Each arm of a folding quadcopter turns in a block held between two plates 29 mm apart. Distances run outward from the craft's centre and up from the lower plate. The arm's root is 22.2 mm wide and 21 mm round; it turns on an M3 bolt at 95 out, 7.4 up, from 3° above level to straight down. A notch in the lower plate, 22.8 mm wide from 83.5 out to the plate's edge, lets it through. With the arm up, a tail 14 mm wide reaches 15.5 mm inward of the bolt, its underside 2.5 mm above the plate. A 4.95 mm cross pin above the tail, at 82.5 out and 16.4 up, must slide 5 mm inward and 2.5 mm outward, pushed out by a 3.8 mm spring with a 2.2 mm tapping screw as its guide. Plate screws, also 2.2 mm, are 13.5 mm either side: at 80 and 88 below, 92 and 107.5 above. The arm brings 4 N m either way. 6,000 a year.

Two cheeks, a floor and an inner wall do everything asked here, and at 6,000 a year they are moulded as one piece in PA6-GF30.

The cheeks are 4.4 mm thick and 22.9 mm apart at the top, closing slightly downward with the mould's draft. Under thrust the tail presses on the 2.5 mm floor with about 310 N (4,000/13). The floor lies flat on the plate as far as the notch, at 83.5 out, and the middle of that load is at 82 (95 − 13), so it is squeezed and hardly bent. Only a lip overhangs the notch, 1 mm long in the middle and longer towards the cheeks, which hold it. Its outer edge is hollowed to the arm root's radius, which lets the folded arm hang there.

The cross pin runs in slots 5.2 mm high whose roofs hold it down on the tail. Flat seats 30 mm apart take the bolt's head and nut. The cheeks' steep edges lean 4°, so the mould's halves close on them without scraping. Screw holes are 1.7 mm pilots, 5.6 mm deep in the cheeks, with one through the inner wall for the spring's guide.

CAD program (CadQuery, mm):

```python
"""Hinge block."""

from math import radians, tan
import cadquery as cq

DRAFT = 0.6
SHUT_OFF = 4  # the lean of faces on which a mould's halves shut
SIDES = (1, -1)
TAPPER_PILOT = 1.7
TAPPER_DEPTH = 5.6
BLOCK_H = 29
PIVOT_R, PIVOT_H, PIVOT_HOLE = 95, 7.4, 3.1
PIVOT_GRIP, PIVOT_SEAT_D = 30, 6.8  # spot faces for the bolt's head and nut
BLOCK_IN, BLOCK_OUT = 65, 114
CHEEK_GAP, CHEEK_T, BLOCK_WALL = 22.9, 4.4, 4.4  # at the top face
NOSE_Z = 16.5
NOSE_LEAN = (BLOCK_H - NOSE_Z) * tan(radians(SHUT_OFF))  # a cheek's steep edges lean where the mould shuts across the channel
CHEEK_PROFILE = ((BLOCK_OUT, BLOCK_H), (BLOCK_OUT - NOSE_LEAN, NOSE_Z), (103, NOSE_Z), (101.2, 13), (100.6, 4), (98, 0), (76, 0), (BLOCK_IN, 13))
FLOOR_IN, FLOOR_OUT, FLOOR_T = 77, 90, 2.5  # the stop that takes the thrust
BLOCK_SCREW_Y = 13.5
BLOCK_TOP_SCREWS, BLOCK_FOOT_SCREWS = (92, 107.5), (80, 88)
LATCH_R, LATCH_H, LATCH_TRAVEL = 82.5, 16.4, 5
LATCH_D, LATCH_SLOT = 4.95, 5.2
TAKE_UP = 2.5
SOCKET_D = 21


def rounded_rect(length, width, radius):
    return cq.Sketch().rect(length, width).vertices().fillet(radius)


BLOCK_TOP_HOLES = [(x, s * BLOCK_SCREW_Y) for x in BLOCK_TOP_SCREWS for s in SIDES]
BLOCK_FOOT_HOLES = [(x, s * BLOCK_SCREW_Y) for x in BLOCK_FOOT_SCREWS for s in SIDES]


def block_channel():
    """The room between the cheeks, down to the floor and past it on both sides. The folded socket lies in the floor's hollow edge."""
    far = BLOCK_OUT + 5
    floor = (
        cq.Workplane("XY")
        .center((FLOOR_IN + FLOOR_OUT) / 2, 0)
        .rect(FLOOR_OUT - FLOOR_IN, 2 * CHEEK_GAP)
        .extrude(FLOOR_T)
        .cut(cq.Workplane("XY").center(PIVOT_R, 0).circle(SOCKET_D / 2).extrude(FLOOR_T))
    )
    return (
        cq.Workplane("XY", origin=((BLOCK_IN + BLOCK_WALL + far) / 2, 0, BLOCK_H))
        .placeSketch(rounded_rect(far - BLOCK_IN - BLOCK_WALL, CHEEK_GAP, 1.5))
        .extrude(-BLOCK_H, taper=DRAFT)
        .cut(floor)
    )


def block_cross_holes(side):
    """One cheek's pivot hole with its spot face, and the slot whose roof the latch pin bears on."""
    seat = (
        cq.Workplane("XZ", origin=(PIVOT_R, side * PIVOT_GRIP / 2, PIVOT_H))
        .circle(PIVOT_SEAT_D / 2)
        .extrude(-side * CHEEK_T)
    )
    return (
        cq.Workplane("XZ")
        .moveTo(PIVOT_R, PIVOT_H)
        .circle(PIVOT_HOLE / 2)
        .moveTo(LATCH_R + (TAKE_UP - LATCH_TRAVEL) / 2, LATCH_H - (LATCH_SLOT - LATCH_D) / 2)
        .slot2D(LATCH_TRAVEL + TAKE_UP + LATCH_SLOT, LATCH_SLOT)
        .extrude(-side * CHEEK_GAP)
        .union(seat)
    )


def block_side():
    """The cheeks' outline, right across the block."""
    return (
        cq.Workplane("XZ")
        .polyline([(BLOCK_IN - 1, BLOCK_H), *CHEEK_PROFILE, (BLOCK_IN - 1, CHEEK_PROFILE[-1][1] + 1)])
        .close()
        .extrude(CHEEK_GAP, both=True)
    )


block = (
    cq.Workplane("XY", origin=((BLOCK_IN + BLOCK_OUT) / 2, 0, BLOCK_H))
    .placeSketch(rounded_rect(BLOCK_OUT - BLOCK_IN, CHEEK_GAP + 2 * CHEEK_T, 1.5))
    .extrude(-BLOCK_H, taper=DRAFT)
    .intersect(block_side())
    .cut(block_channel())
)
for s in SIDES:
    block = block.cut(block_cross_holes(s))

top_pilots = (
    cq.Workplane("XY", origin=(0, 0, BLOCK_H - TAPPER_DEPTH))
    .pushPoints(BLOCK_TOP_HOLES)
    .circle(TAPPER_PILOT / 2)
    .extrude(TAPPER_DEPTH)
)
foot_pilots = cq.Workplane("XY").pushPoints(BLOCK_FOOT_HOLES).circle(TAPPER_PILOT / 2).extrude(TAPPER_DEPTH)
# for the screw that guides the spring
guide_pilot = cq.Workplane("YZ", origin=(BLOCK_IN, 0, LATCH_H)).circle(TAPPER_PILOT / 2).extrude(2 * BLOCK_WALL)

result = block.cut(top_pilots).cut(foot_pilots).cut(guide_pilot)
```
